A notch in the tail of a toy's upper shell needs a contrasting filler that a child can't pull out with 70 N; 100,000 are needed a year. Seen from behind, the notch is 71 mm wide at the seam with the chassis (z 0), 63 mm at the top, and 11.5 mm high. With x measured rearward from the wheel axle, the outer surface runs from x 40.3 at the seam to 37.2 at the top. The chassis rim below is 1.8 mm thick, with its inner face at x 38.5 at the seam and 38.3 at z -2, and the shell's inner face above the notch lies near x 35.1. Two chassis towers, about 8 mm across, stand at x 29.8, y ±24.5, up to z 6. The filler is set on the chassis from above before the shell comes down.

The shell and the chassis close round this piece, so they can hold it without a screw. I mould it in ABS as a shallow cap, open below and in front, with a 1.8 mm face and 1.4 mm edges. It is 0.1 to 0.25 mm smaller than the notch all round.

Two tabs at y ±12 drop behind the chassis rim with 0.1 to 0.3 mm to spare, and two more rise behind the shell. If the four share a 70 N pull, each takes 17.5 N. On an upper tab, 8 mm wide and 1 mm thick, that acts about 1.1 mm from the root: 19 N mm on 1.33 mm³, or 14 MPa, which ABS carries easily.

Against a push from behind, two ribs at y ±24.5 end 0.15 mm from the towers and pass the force to them. The outer edges are rounded by 0.6 mm.

The model, in build123d:

```python
"""Tail trim. Fills the notch in the shell's tail. Its tabs lie behind the chassis's rim and behind the shell."""

import math
from build123d import *

DRAFT = 1
WALL, THIN = 1.8, 1.5  # body mouldings, small mouldings
HULL = [
    (-106, 24, 21.5, 18.3, 34.5, 1.2, 1.2, 0.31),
    (-88, 24.5, 22, 19, 34.5, 1.2, 1.2, 0.2),
    (-66, 25, 22.7, 20, 34.5, 1.3, 1.2, 0.08),
    (-50, 25.5, 23.5, 21.2, 35, 1.5, 1.2, 0.03),
    (-43, 29.8, 26, 22.5, 36.7, 1.7, 1.2, 0.01),
    (-37, 36.5, 29.5, 24, 39.2, 1.9, 1.2, 0),
    (-30, 41, 34.5, 25.5, 42.5, 2.1, 1.3, 0),
    (-21, 43.5, 39.5, 26.8, 45.5, 2.3, 1.5, 0),
    (-11, 45, 43, 28, 46.7, 2.3, 1.8, -0.02),
    (0, 45.4, 44.3, 28.5, 46.2, 2.2, 2.4, -0.06),
    (12, 45.4, 44.3, 28.2, 44.2, 2, 3.2, -0.125),
    (24, 45.2, 44, 27.5, 40.8, 2, 4.5, -0.2),
    (31, 45, 43.7, 26.8, 37.6, 2, 5.3, -0.24),
    (37, 44.6, 43, 26, 32.5, 2, 6, -0.27),
]
TAIL_X = HULL[-1][0]
TAIL_LEAN = HULL[-1][7]
TRIM_HALF, TRIM_TOP_HALF, TRIM_HIGH, TRIM_X = 35.5, 31.5, 11.5, 40.3
TRIM_BACK, TRIM_TAB_X, TRIM_TABS = TAIL_X - 3, TRIM_X - WALL - 0.3, (-12, 12)
BODY_SCREWS = [(-98.8, -14.5, 0), (-98.8, 14.5, 0), (29.8, -24.5, 6), (29.8, 24.5, 6)]  # x, y, top of the tower


def level(z):
    return Plane.XY.offset(z)


def across(x):
    return Plane.YZ.offset(x)


def blocks(plane, spots, long, wide, height, radius=0, taper=DRAFT, mode=Mode.ADD):
    """Drafted ribs, pads or pockets, sized on the plane."""
    less = abs(height) * math.tan(math.radians(taper))
    for spot in spots:
        with BuildSketch(plane) as foot:
            with Locations(spot):
                RectangleRounded(long, wide, radius) if radius else Rectangle(long, wide)
        with BuildSketch(plane.offset(height)) as top:
            with Locations(spot):
                RectangleRounded(long - 2 * less, wide - 2 * less, max(radius - less, 0.2)) if radius else Rectangle(long - 2 * less, wide - 2 * less)
        loft([foot.sketch, top.sketch], ruled=True, mode=mode)


def outline(plane, points, radius=0):
    """A polygon on the plane, its corners rounded."""
    turn = sum(a[0] * b[1] - a[1] * b[0] for a, b in zip(points, [*points[1:], points[0]]))
    with BuildSketch(plane) as shape:
        Polygon(*(points if turn > 0 else points[::-1]), align=None)
        if radius:
            fillet(shape.vertices(), radius)
    return shape.sketch


def both_sides(points):
    """Half an outline (u, v) and its mirror image across v = 0."""
    return [*points, *[(u, -v) for u, v in reversed(points)]]


def trim_outline(x, less=0):
    """The tail trim seen from behind; the shell has a notch of this shape."""
    return outline(across(x), [(-TRIM_HALF + less, 0), (TRIM_HALF - less, 0), (TRIM_TOP_HALF - less, TRIM_HIGH - less), (-TRIM_TOP_HALF + less, TRIM_HIGH - less)])


face = Plane((TRIM_X, 0, 0), z_dir=(1, 0, -TAIL_LEAN))
with BuildPart() as trim:
    loft([trim_outline(TRIM_BACK, 0.1), trim_outline(TRIM_X + 1, 0.25)], ruled=True)
    split(bisect_by=face, keep=Keep.BOTTOM)
    fillet(trim.faces().sort_by(Axis.X)[-1].edges().filter_by(lambda e: e.center().Z > 1), 0.6)
    with BuildPart(mode=Mode.SUBTRACT):
        loft([trim_outline(TRIM_BACK, THIN), trim_outline(TRIM_X + 1, THIN + 0.1)], ruled=True)
        split(bisect_by=face.offset(-WALL), keep=Keep.BOTTOM)
    # Two ribs bear on the chassis's screw towers
    for _, y, top in BODY_SCREWS[2:]:
        extrude(outline(level(0), [(x, y + v) for x, v in both_sides([(TRIM_BACK, 0.45), (TRIM_BACK + 4.6, 0.55)])]), top - 2)
    for y in TRIM_TABS:
        blocks(across(TRIM_TAB_X), [(y, -0.6)], 8, 2.8, -1.2, 0, 0)
        blocks(across(TRIM_X - 1), [(y, 0.7)], 8, 1.4, -2.3, 0, 0)
        blocks(across(TRIM_BACK), [(y, TRIM_HIGH + 0.6)], 8, 2.8, 1, 0, 0)

result = trim.part
```
